On a fire robot's deck, a battery switch is turned by a knob on top of a steel post. The switch sits at the post's foot, so its long shaft needs guiding at the top. Design the piece that does this and closes the post.

Requirements, measured from the post's top face:
- The post is 55 mm outside, with a 48 mm bore 16 mm deep.
- A 12 mm steel shaft runs up the centre and turns 90° by hand.
- The knob's underside, 47 mm across, turns 3.3 mm above the face and must not rub.
- Gloved hands push the knob sideways.
- Rain and hose spray fall on it. The switch below is sealed to IP67.
- 60 are needed a year.

Guiding a hand-turned shaft needs length more than strength. The collar is turned from 6061 aluminium, which needs no coating here and cuts quickly in a small batch.

A 14 mm spigot enters the post's 16 mm seat, so the flange seats on the post's face and not on the bottom of the bore. The spigot is 47.92 mm across. The 0.08 mm of clearance is for retaining compound, which avoids screws in the post's 3.5 mm wall. A 1 mm chamfer starts it into the bore.

The flange is 3 mm thick and leaves 0.3 mm under the knob. At 57 mm it covers the post's edge by 1 mm all round, so water runs off outside the joint.

The bore is 12.2 mm through the full 17 mm. That gives the shaft 0.1 mm a side, enough to turn freely while the collar takes the sideways push. The bore is not a seal; the knob only covers it. Water that gets past the shaft lands on the sealed switch.

The model, in CadQuery:

```python
"""Post collar. Guides the isolator's shaft; bonded into the post with retaining compound."""

import cadquery as cq

post_seat_d = 48
collar_d, collar_t, collar_spigot_h, collar_bore = 57, 3, 14, 12.2

spigot = post_seat_d - 0.08
collar = (
    cq.Workplane("XY")
    .circle(collar_d / 2)
    .extrude(collar_t)
    .faces(">Z")
    .edges()
    .chamfer(0.8)
    .faces("<Z")
    .workplane()
    .circle(spigot / 2)
    .extrude(collar_spigot_h)
    .faces("<Z")
    .edges()
    .chamfer(1)
    .faces("<Z")
    .workplane()
    .hole(collar_bore)
)

result = collar
```
